Close the rear of a robot's spring cylinder with a removable cap. The cylinder ends in a flat steel plate, 12 mm thick, with a Ø96 opening; take the plate's outer face and the opening's axis as datum. Six M6 x 16 screws on a 130 mm circle go into threads in the plate, which run right through it into the cylinder.

Once in each stroke, the end of a rod comes out through the opening, with a Ø68 nut round it. It stands up to 6.5 mm proud of the plate and must never touch the cap. The springs do not load the cap.

It has to keep out coolant and dust to IP67, with a bead of sealant on the joint. Fitters take it off to set a jack on the same threads. We need 1,500 a year.

The cap carries no load, so clearance and a good joint face decide its shape. Everything on it is round, and 1,500 a year would not repay a mould or a press tool. It is turned from 6061-T6 bar, which cuts fast, then drilled in a jig and powder-coated.

The pot is Ø108 and 20 mm high, with walls and roof 6 mm thick. Inside, it keeps the opening's Ø96 and is 14 mm deep, so the rod's end stays 7.5 mm away.

The flange is Ø150 and 6 mm thick. That lets an M6 x 16 screw reach 10 mm into the 12 mm plate. Between the mouth's chamfer and the Ø6.6 screw holes lies a land nearly 12 mm wide for the sealant. That bead does not stop water that creeps under the screw heads and down the through threads, so the screws go in with locking compound, fresh each time, which seals the threads. The screw heads clear the pot by 6 mm. The mouth and the outer edges have 2 mm chamfers.

CAD program (OpenSCAD, mm):

```openscad
// End cap.

$fn = 192;

eps = 0.01;

chamfer = 2;  // on the outer edges

// Flange
flange_d = 150;
grip = 6;  // clamped thickness

// Boss
boss_d = 108;
height = 20;

// Room inside the cap
end_cap_room = 96;
room_depth = 14;

// Screw holes
end_cap_pcd = 130;
screw_count = 6;
clearance = 6.6;  // M6

// The half section of the turned piece, with its outer edges chamfered
module end_cap_section() {
    polygon([
        [end_cap_room / 2 + chamfer, 0],
        [flange_d / 2 - chamfer, 0],
        [flange_d / 2, chamfer],
        [flange_d / 2, grip - chamfer],
        [flange_d / 2 - chamfer, grip],
        [boss_d / 2, grip],
        [boss_d / 2, height - chamfer],
        [boss_d / 2 - chamfer, height],
        [0, height],
        [0, room_depth],
        [end_cap_room / 2, room_depth],
        [end_cap_room / 2, chamfer]
    ]);
}

// Clearance holes evenly round the bolt circle, the first half a pitch from the x axis
module screw_holes() {
    for (k = [0 : screw_count - 1])
        rotate([0, 0, (180 + 360 * k) / screw_count])
            translate([end_cap_pcd / 2, 0, -eps])
                cylinder(d = clearance, h = grip + 2 * eps);
}

difference() {
    rotate_extrude() end_cap_section();
    screw_holes();
}
```
